- Covers one end of a motor's stator stack and carries the coils where they turn round the teeth; both ends need one.
- Datum: stack face z = 0, motor axis.
- Stack: twelve teeth 4.1 wide; shoes end at 18.4 from the axis, the yoke starts at 27.9; bore 35.
- Paper slot liners, 0.25 thick, stand 1.65 out of the stack. Their edges must be shut in and kept clear of the wire.
- Coils: 0.61 mm wire, twelve turns (7.32 mm) side by side, 2.73 mm deep.
- Winding needle 1.8 mm passes every slot mouth.
- Room: 60.4 diameter, 7.2 mm from the stack face.
- Must centre itself on the teeth before winding.
- Winding about 130 °C, insulation class F; impregnated afterwards.
- 6,000 a year.

Thin insulating walls that stay stiff at 130 °C under wire tension point to PPS-GF40, injection moulded. One shape serves both ends, so one tool does.

A 1.8 mm plate covers the stack face. Each slot has a window that flares toward the stack, so the liner's end finds its way in; its 2.7 mm mouth passes the needle. On each tooth a saddle with 0.7 mm rounded edges carries the wire, between an inner fence and an outer wall. The space between them takes the twelve turns of the first layer. Saddles, fences and wall reach over the paper's edges and shut the liners in.

Two pegs straddle each tooth behind its shoe with 0.05 mm play and reach 2 mm into the slots. They centre and clock the piece; their tips are chamfered for entry. The wall is 59.8 in diameter and ends 5.5 mm from the stack, inside the room given.

The part in CadQuery (millimetres):

```python
"""End insulator. A plate with a flared window for the end of each slot liner, and a saddle on each tooth between an inner fence and the outer wall.
Saddles, fences and wall reach over the liners' edges and shut them in; two pegs straddle each tooth behind its shoe."""

from math import cos, radians, tan
import cadquery as cq

SLOTS = 12
STATOR_BORE = 35
TOOTH_W, SHOE_AT, YOKE_AT, SLOT_R, TIP_R = 4.1, 18.4, 27.9, 0.3, 0.5
CAP_D, CAP_BORE, CAP_T, CAP_DRAFT = 59.8, 35.4, 1.8, 0.5
CAP_MOUTH, CAP_LEAD_IN = 2.7, 0.3  # the mouths pass a winding needle of 1.8
PEG_T, PEG_L, PEG_PLAY = 1.5, 2, 0.05
LINER_T = 0.25
LINER_PLAY = 0.02
LINING = LINER_PLAY + LINER_T
LIP_AT = SHOE_AT + PEG_T
FENCE_W, FENCE_T, FENCE_H, WALL_H, SADDLE_R = 7, 1.1, 2.2, 3.7, 0.7
COIL_W = TOOTH_W + 2 * LINING


def slope(length, angle):
    return length * tan(radians(angle))


def slot_outline(inset, shoe_at, opening, start=STATOR_BORE / 2 - 1):
    """One slot along X, with its mouth to the bore; inset: how far its sides stand in from the iron."""
    half, mouth = 180 / SLOTS, opening / 2
    turn = cq.Location((0, 0, 0), (0, 0, 1), half)
    shoe, root = (
        (turn * cq.Location((at, -TOOTH_W / 2 - inset, 0))).toTuple()[0][:2]
        for at in (shoe_at + inset, YOKE_AT - inset)
    )
    tip, apex = (shoe[0] + slope(shoe[1] - mouth, half), mouth), ((YOKE_AT - inset) / cos(radians(half)), 0)
    upper = [(start, mouth), tip, shoe, root]
    points = [(x, -y) for x, y in upper] + [apex] + upper[::-1]
    slot = cq.Wire.makePolygon([cq.Vector(x, y, 0) for x, y in points], close=True)
    for corners, radius in (((shoe, root, apex), SLOT_R), ((tip,), TIP_R)):
        slot = slot.fillet2D(
            radius,
            [v for v in slot.Vertices() if any(abs(v.X - x) + abs(abs(v.Y) - y) < 0.01 for x, y in corners)],
        )
    return slot


plate_top = cq.Workplane("XY", origin=(0, 0, CAP_T))
shoe, yoke = LIP_AT + LINING, YOKE_AT - LINING
flare = [
    slot_outline(-CAP_LEAD_IN, LIP_AT, CAP_MOUTH + 2 * slope(CAP_T, CAP_DRAFT)),
    slot_outline(0, LIP_AT, CAP_MOUTH).moved(cq.Location((0, 0, CAP_T))),
]
peg_w = (FENCE_W - TOOTH_W) / 2 - PEG_PLAY
window = cq.Workplane(obj=cq.Solid.makeLoft(flare, True))

pegs = (
    plate_top.center(LIP_AT - (PEG_T - PEG_PLAY) / 2, (FENCE_W - peg_w) / 2)
    .placeSketch(cq.Sketch().rect(PEG_T - PEG_PLAY, peg_w).vertices().fillet(TIP_R))
    .extrude(-CAP_T - PEG_L, taper=CAP_DRAFT)
    .faces("<Z")
    .edges()
    .chamfer(CAP_LEAD_IN)
    .mirror("XZ", union=True)
)

fence = (
    plate_top.center(shoe - FENCE_T / 2, 0)
    .rect(FENCE_T, FENCE_W)
    .extrude(FENCE_H, taper=CAP_DRAFT)
)
tooth = (
    cq.Workplane("YZ", origin=(shoe - FENCE_T / 2, 0, CAP_T))
    .slot2D(COIL_W, 2 * SADDLE_R)
    .extrude(yoke - shoe + FENCE_T)
    .copyWorkplane(cq.Workplane("XY", origin=(0, 0, CAP_T)))
    .split(keepTop=True)
    .union(fence)
    .union(pegs)
)

corner = cos(radians(180 / SLOTS))
wall_inside = (
    plate_top.polygon(SLOTS, 2 * yoke / corner)
    .workplane(offset=WALL_H)
    .polygon(SLOTS, 2 * (yoke + slope(WALL_H, CAP_DRAFT)) / corner)
    .loft(ruled=True)
    .rotate((0, 0, 0), (0, 0, 1), 180 / SLOTS)
)
plate = cq.Workplane("XY").circle(CAP_D / 2).circle(CAP_BORE / 2).extrude(CAP_T)
cap = (
    plate_top.circle(CAP_D / 2)
    .extrude(WALL_H, taper=CAP_DRAFT)
    .cut(wall_inside)
    .union(plate)
)
for i in range(SLOTS):
    cap = cap.cut(window.rotate((0, 0, 0), (0, 0, 1), (i + 0.5) * 360 / SLOTS))
for i in range(SLOTS):
    cap = cap.union(tooth.rotate((0, 0, 0), (0, 0, 1), i * 360 / SLOTS))

result = cap
```
